Goods that overhang a pallet can crush the sensor wiring on a lift carriage. This part keeps them off. Heights are from the floor with the forks down, widths from the centre line.
- The carriage plate's front face is the datum. Cables and a splitter stand up to 18 mm proud of it, within ±240 mm and from 170 to 500 mm high, and within ±90 mm down to 124.
- Two pallet stops, 12 mm wide at ±195, reach 25 mm out and 158 mm up. The guard mustn't stand further out than they do.
- A sensor on the centre line, 90 to 118 mm high, must see the pallet.
- M6 threads in the plate: ±170 at 185 and 470 high, and one at 0, 285.
- Chain anchors behind it need yearly access.
- A sliding layer of cartons pushes with about 200 N.
- One per truck, 300 trucks a year.

There are 25 mm between the carriage plate and the line of the stops, and the wiring takes 18. A flat 5 mm S235 sheet on 20 mm spacers fills the rest: its face is flush with the stops and 2 mm stay free behind it.

It is laser-cut, 480 mm wide, and reaches up to 515 mm. At 164 mm it steps in to a 366 mm tongue, which passes between the stops with 6 mm on each side. The tongue ends at 122 mm, just above the sensor's view.

Five countersunk M6 screws hold it, so no head catches a carton and the guard comes off quickly for the chain anchors. Between screws 340 mm apart, 200 N in the middle gives 17 N m. If 100 mm of sheet carries that, it sees 41 MPa. Powder coat finishes it.

The model, in CadQuery:

```python
"""Load guard. Lies flush with the pallet stops, and keeps overhanging goods off the splitter and its leads.

x runs across from the centre line, and y is the height from the floor with the forks down.
The sheet's back lies on z = 0, 20 mm in front of the carriage plate's face"""

import cadquery as cq

FORK_LOW = 88
PLATE = 12
LIGHT = 5
CLEAR = {3: 3.4, 4: 4.5, 5: 5.5, 6: 6.6, 8: 9, 10: 11, 12: 13.5}
COUNTERSUNK_M6 = 13.44
TRACK = 195
PASSING = 6
PALLET_STOP = (25, 70)
SHIELD_HALF = 240
SHIELD_Z = (122, 515)
SHIELD_SCREWS = [(-170, 185), (170, 185), (0, 285), (-170, 470), (170, 470)]


def mirrored(*corners, axis=0):
    """Half an outline followed by its mirror image, in which coordinate number axis changes sign."""
    return [*corners, *[tuple(-v if k == axis else v for k, v in enumerate(c)) for c in reversed(corners)]]


tongue, step = TRACK - PLATE, FORK_LOW + PALLET_STOP[1] + PASSING
# A corner's third number is its radius.
corners = mirrored((tongue, SHIELD_Z[0], 10), (tongue, step, 6), (SHIELD_HALF, step, 10), (SHIELD_HALF, SHIELD_Z[1], 20))

guard = cq.Workplane("XY").polyline([c[:2] for c in corners]).close().extrude(LIGHT)
for x, y, r in corners:
    guard = guard.edges("|Z").edges(cq.selectors.NearestToPointSelector((x, y, LIGHT / 2))).fillet(r)

guard = (
    guard.faces(">Z")
    .workplane(origin=(0, 0, LIGHT))
    .pushPoints(SHIELD_SCREWS)
    .cskHole(CLEAR[6], COUNTERSUNK_M6, 90)
)

result = guard
```
